A suction cup on a robot must hang well below the camera beside it, and this part carries the cup and its air. Measured down from the tool plate, the holder above ends at 18 mm in an M8 thread 9 mm deep, the camera's lamp reaches 58 mm, and the cup, 37 mm tall with an M8 thread 8 mm deep, has to touch parcels at least 45 mm below the lamp; between 22 and 38 mm down the camera comes within 12 mm of the axis. It sees 0.8 bar of vacuum, 25 N of pull and 10 N sideways at the cup's lip, and must not throttle the hose fitting's 2.5 mm bore. We need 3,000 a year.

The cup's lip must lie at least 58 + 45 = 103 mm down. Holder and cup give 55 mm of that, so 48 mm is the least free length. I take 58 mm, which leaves 55 mm under the lamp.

Both neighbours have M8 threads, so the stem is a plain 8 mm tube with 7 mm of thread at each end and no shoulder to turn. It passes the camera with 8 mm to spare.

The 4 mm bore has two and a half times the area of the fitting's 2.5 mm, so it doesn't throttle the air.

The weakest place is the upper thread's root. There 10 N at 95 mm gives 950 / 22.6 = 42 MPa, which tempered 42CrMo4 bears easily, also when the cup is knocked.

The ends are chamfered by 0.7 mm to start the threads, and paint protects the length between them.

The model, in CadQuery:

```python
"""Stem. z = 0 is the holder's lower end, 18 mm below the tool plate; +z points up to the plate."""

import cadquery as cq

STEM_D, STEM, STEM_THREAD, AIR_WAY = 8, 58, 7, 4

result = (
    cq.Workplane("XY", origin=(0, 0, -STEM - STEM_THREAD))
    .circle(STEM_D / 2)
    .extrude(STEM + 2 * STEM_THREAD)
    .faces("<Z or >Z")
    .edges()
    .chamfer(0.7)
    .faces(">Z")
    .workplane()
    .hole(AIR_WAY)
)
```
